Each drive motor of a small combat robot lies in an open cradle against the side wall. Something has to hold it down, cover its open gears, and stop a side blow on the wheel from pushing it inward.

Take the motor's axis where the gearbox meets the wall as datum. The gearbox is 10 wide, 12 high and 9 long; behind it comes a can 12 in diameter with flats 10 apart. The cradle's pocket is 10.2 wide and takes the stall torque of 0.106 N m on its flats. Its top is 0.7 above the axis, with M2 threads 8.3 to either side, 6.8 in from the wall.

The part goes in from above, past a ledge that stands 1.3 out from the wall. The tub's rear wall is 10.8 behind the axis. We need four a year, two per robot.

Holding down, covering and backing up can all be done by one cap over the gearbox. I print it in PETG, standing on its inner end, so that each layer runs unbroken from ear to ear over the motor.

It is 10.4 long. The outer 7.5 is square inside and covers the gears. The inner 2.9 is rounded to radius 6.2, so the can passes but the gearbox's upper corners meet a shoulder. That shoulder stops the motor moving inward.

The roof is 1.6 thick and the sides 1.2. Two ears, 1.6 thick, take M2 screws and end 0.2 short of the rear wall. Their undersides are 0.8 above the axis, against 0.7 for the cradle, so screwing them down springs the roof onto the gearbox by 0.1. A 0.4 chamfer guides the cap on. How hard a side blow the shoulder stands has to be tested.

CAD program (FreeCAD, mm):

```python
"""Motor clamp. Origin on the gearmotor's axis at the clamp's inner end, whose round seat stands behind the gearbox; y is up."""

import FreeCAD as App
import Part
from FreeCAD import Vector

WIDTH = 112
SIDE = 1.8
RIB = 1.2
LEDGE = 1.3
INSIDE = WIDTH / 2 - SIDE
PLAY = 0.2  # between the rounded end and the motor's can
LEAD_IN = 0.4
M2_CLEAR = 2.3
AXLE_Z = 15.5
N20_W = 10
N20_H = 12
N20_GEARS = 9
CRADLE_TOP, CRADLE_PLAY = 16.2, 0.1
CLAMP_PINCH = 0.1  # with its ears screwed down, the strap is sprung over the gearbox by this much; the pocket's flats carry the torque
CLAMP_SCREW, CLAMP_Y, CLAMP_L, CLAMP_EAR, CLAMP_ROOF = 8.3, INSIDE - LEDGE - 0.3, 10.4, 1.6, 1.6


def prism(points, length):
    """A closed outline in XY, extruded up z."""
    corners = [Vector(x, y, 0) for x, y in points]
    return Part.Face(Part.makePolygon(corners + corners[:1])).extrude(Vector(0, 0, length))


ear, half = CRADLE_TOP + CLAMP_PINCH - AXLE_Z, N20_W / 2 + CRADLE_PLAY
behind = INSIDE - N20_GEARS - CRADLE_PLAY - (CLAMP_Y - CLAMP_L)
side, tip, top = half + RIB, CLAMP_SCREW + 2.3, N20_H / 2 + CLAMP_ROOF

clamp = prism([
    (-tip, ear), (tip, ear), (tip, ear + CLAMP_EAR), (side, ear + CLAMP_EAR),
    (side, top - 1), (side - 1, top), (-side + 1, top), (-side, top - 1),
    (-side, ear + CLAMP_EAR), (-tip, ear + CLAMP_EAR),
], CLAMP_L)

seat = Part.makeCylinder(N20_H / 2 + PLAY, behind)
seat = seat.common(Part.makeBox(2 * half, 2 * N20_H, behind, Vector(-half, -N20_H, 0)))
clamp = clamp.cut(seat)
clamp = clamp.cut(Part.makeBox(2 * half, N20_H, CLAMP_L, Vector(-half, -N20_H / 2, behind)))
clamp = clamp.cut(prism([
    (-half - LEAD_IN, ear), (half + LEAD_IN, ear), (half, ear + LEAD_IN), (-half, ear + LEAD_IN),
], CLAMP_L))
for a in (-1, 1):
    clamp = clamp.cut(Part.makeCylinder(
        M2_CLEAR / 2, CLAMP_EAR + 2, Vector(a * CLAMP_SCREW, ear - 1, CLAMP_L / 2), Vector(0, 1, 0)))

result = clamp.removeSplitter()
Part.show(result)
```
